- Holds the two bearings on which a crawler's track module swings about a fixed axle.
- Yearly need: 160.
- Datum: z outward along the axle, from the module's inner face.
- It stands on a side plate whose outer face is at z 12 and whose bore is 42. Four M5 screws come through the plate on a 56 circle.
- Bearings 25 x 37 x 7 at z 16 to 23 and 79 to 86, with the inner rings on the axle.
- A cap, 52 square, closes the outer end at z 86 with four M4 screws at 41 x 41.
- Track rollers pass 30 from the axis on the wall side, from z 64 outward.
- The track pulls at z 55 with up to 2 kN across the axle.
- Washed with salt water; the bearings and the cable beside them must stay dry.

The load at z 55 falls between the bearings, whose middles lie 63 mm apart. The outer one takes 2 x 35.5 / 63 = 1.1 kN and the inner one the rest, so neither sees an overhung load.

I turn the hub from 6061-T6 bar and then mill the square end.

- Each bearing is pressed, 0.02 mm tight, against a shoulder of the 33.5 mm middle bore.
- Metal is thick where the bearings sit: the inner one lies inside a 65 mm flange, the outer one inside the square block. The waist between them is 42 mm, then 39 mm.
- The flange is 11 mm thick and tapped M5. A short spigot centres it in the plate.
- The block is 58 mm square, which takes the cap and leaves 1 mm to the rollers. Its corners stay round from the 80 mm bar.
- An O-ring groove in each end face seals to plate and cap.

CAD program (CadQuery, mm):

```python
"""Pivot hub. Carries both pivot bearings; its square end is the block on the module's outer side. An O-ring in each end face seals it to the side plate and to the cap."""

import cadquery as cq

SLIP = 0.04
LEAD_IN = 0.5
TIGHT = 0.02
RING_GAP = 1.6
RING_WIDTH = 2.7
SKIN_T, PLATE_T = 2, 10
PLATE_Z = SKIN_T + PLATE_T
PIVOT_BEARING = (25, 37, 7)  # 6805
HUB_FLANGE_D = 65
HUB_SPIGOT_D = 42
HUB_WAIST_DS = (42, 39)
HUB_STEP_Z = 50
HUB_PCD = 56
HUB_RING = 43
SPIGOT_L = 1.5
BLOCK = 58
BLOCK_D = 80
BLOCK_T = 9
BLOCK_Z = 86
BLOCK_SEAM_D = 2
CAP_SCREWS = 41
PIVOT_BEARING_ZS = (16, BLOCK_Z - PIVOT_BEARING[2])
SIDES = (1, -1)


def seat_of(bearing):
    """The bore that takes a bearing's outer ring, and its width."""
    return bearing[1] - TIGHT, bearing[2]


def level(z):
    return cq.Workplane("XY", origin=(0, 0, z))


def face_groove(body, ring, z, way):
    """The groove of an O-ring about Z, in a face that looks up (1) or down (-1)."""
    groove = level(z).circle(ring / 2 + RING_WIDTH).circle(ring / 2).extrude(-way * RING_GAP)
    return body.cut(groove)


BLOCK_SEAMS = [(s * (BLOCK / 2 + BLOCK_SEAM_D / 4), 0) for s in SIDES]

seat, width = seat_of(PIVOT_BEARING)
start, flange, block, (wide, slim) = PLATE_Z - SPIGOT_L, PLATE_Z + 11, BLOCK_Z - BLOCK_T, HUB_WAIST_DS
spigot = HUB_SPIGOT_D - SLIP

part = (
    cq.Workplane("XZ")
    .polyline([
        (seat / 2, start + LEAD_IN),
        (seat / 2 + LEAD_IN, start),
        (spigot / 2 - LEAD_IN, start),
        (spigot / 2, start + LEAD_IN),
        (spigot / 2, PLATE_Z),
        (HUB_FLANGE_D / 2, PLATE_Z),
        (HUB_FLANGE_D / 2, flange),
        (wide / 2, flange),
        (wide / 2, HUB_STEP_Z),
        (slim / 2, HUB_STEP_Z),
        (slim / 2, block),
        (BLOCK_D / 2, block),
        (BLOCK_D / 2, BLOCK_Z),
        (seat / 2 + LEAD_IN, BLOCK_Z),
        (seat / 2, BLOCK_Z - LEAD_IN),
        (seat / 2, PIVOT_BEARING_ZS[1]),
        (seat / 2 - 1.75, PIVOT_BEARING_ZS[1]),
        (seat / 2 - 1.75, PIVOT_BEARING_ZS[0] + width),
        (seat / 2, PIVOT_BEARING_ZS[0] + width),
    ])
    .close()
    .revolve(360, (0, 0), (0, 1))
)
part = face_groove(part, HUB_RING, PLATE_Z, -1)
part = face_groove(part, HUB_RING, BLOCK_Z, 1)

part = part.cut(level(block).circle(50).rect(BLOCK, BLOCK).extrude(BLOCK_T))
# a flute, 0.5 deep, along Z in the middle of the two sides that face +X and -X
part = part.cut(level(block).pushPoints(BLOCK_SEAMS).circle(BLOCK_SEAM_D / 2).extrude(BLOCK_T))

part = part.cut(level(flange).polarArray(HUB_PCD / 2, 0, 360, 4).circle(5 / 2).extrude(PLATE_Z - flange))
part = part.cut(level(BLOCK_Z).rarray(CAP_SCREWS, CAP_SCREWS, 2, 2).circle(4 / 2).extrude(-BLOCK_T))

result = part
```
